- The small round cap on top of a tin robot's head. It is decoration, and it sets the robot's full height.
- It stands on the head's lid: flat 0.25 mm sheet, about 22 mm wide and 24 long, with its top face 127.25 mm above the table. The robot must be 130 mm tall.
- From the cap's axis, the lid has slots at 5.3 mm to the front and to the rear, each 2.8 mm across the head and 0.7 along it.
- The lid's underside can be reached while the cap is fitted; later it is closed.
- Load: a finger pressing or pulling on it.
- 20,000 a year, used indoors.

The height is settled by the robot: 130 − 127.25 = 2.75 mm. A shallow hollow form like this is quickly drawn from 0.25 mm tinplate, the same sheet as the lid.

The cup is 11 mm across at the rim, so that its wall stands over the slots. Above a short upright band it tapers to 9.4 mm, a lean of about 20°. The taper is given by a second strike after the draw. Both outer corners have a radius of 0.9 mm, so there is no sharp edge at the highest point, where a finger lands.

Trimming leaves two tabs on the rim, 2.5 mm wide. They go through the lid and are folded inward beneath it for 1.5 mm. That holds the cap without any other piece. The folded tabs are out of sight; only a sliver of each slot shows beyond the wall, 0.15 mm wide at its middle and about 0.3 mm at its ends.

The part in FreeCAD (millimetres):

```python
"""Cap. Its rim stands at z = 0, on the lid's top face (127.25 mm above the table); y runs along the head, from front to rear."""

import FreeCAD as App
import Part
from FreeCAD import Vector
from math import atan2, degrees, pi, sin, tan

TIN = 0.25
FOLD = 0.15  # inside radius of lips and tabs
SNUG = 0.01  # play under a folded tab
TAB_W, TAB_L = 2.5, 1.5
CAP_D, CAP_TOP, CAP_H, CAP_EDGE, CAP_BAND = 11, 9.4, 2.75, 0.9, 0.5

ORIGIN, AXIS_Z = Vector(0, 0, 0), Vector(0, 0, 1)


def outline(corners):
    """A face in the XZ plane, of a polygon whose corners are (x, z) or (x, z, radius)."""
    points = [Vector(c[0], 0, c[1]) for c in corners]
    edges = []
    first = last = points[0]
    for i in range(1, len(corners)):
        p = points[i]
        if len(corners[i]) == 2:
            edges.append(Part.LineSegment(last, p).toShape())
            last = p
            continue
        r = corners[i][2]
        u = (points[i - 1] - p).normalize()
        v = (points[(i + 1) % len(points)] - p).normalize()
        half = u.getAngle(v) / 2
        start, end = p + u * (r / tan(half)), p + v * (r / tan(half))
        middle = p + (u + v).normalize() * (r / sin(half) - r)
        edges.append(Part.LineSegment(last, start).toShape())
        edges.append(Part.Arc(start, middle, end).toShape())
        last = end
    edges.append(Part.LineSegment(last, first).toShape())
    return Part.Face(Part.Wire(edges))


def rim_tabs(diameter, folded):
    """Two tabs on the rim of a drawn cup, folded inward under the sheet that it stands on."""
    r, drop, sweep = diameter / 2, TIN + SNUG, degrees(2 * TAB_W / diameter)
    bent = [(r, 0), (r, -drop - TIN, FOLD + TIN), (r - TIN - TAB_L, -drop - TIN), (r - TIN - TAB_L, -drop), (r - TIN, -drop, FOLD), (r - TIN, 0)]
    straight = [(r, 0), (r, -drop - TAB_L), (r - TIN, -drop - TAB_L), (r - TIN, 0)]
    profile = outline(bent if folded else straight)
    return [profile.rotated(ORIGIN, AXIS_Z, angle - sweep / 2).revolve(ORIGIN, AXIS_Z, sweep) for angle in (90, 270)]


def cap_form(wall=0.0):
    lean = atan2((CAP_D - CAP_TOP) / 2, CAP_H - CAP_BAND)
    top, waist = (CAP_TOP / 2 - wall * tan(pi / 4 - lean / 2), CAP_H - wall), (CAP_D / 2 - wall, CAP_BAND - wall * tan(lean / 2))
    return outline([(0, 0), (waist[0], 0), (*waist, CAP_EDGE - wall), (*top, CAP_EDGE - wall), (0, top[1])])


folded = True

part = cap_form().revolve(ORIGIN, AXIS_Z, 360)
part = part.cut(cap_form(TIN).revolve(ORIGIN, AXIS_Z, 360))
part = part.multiFuse(rim_tabs(CAP_D, folded)).removeSplitter()

result = part
Part.show(result)
```
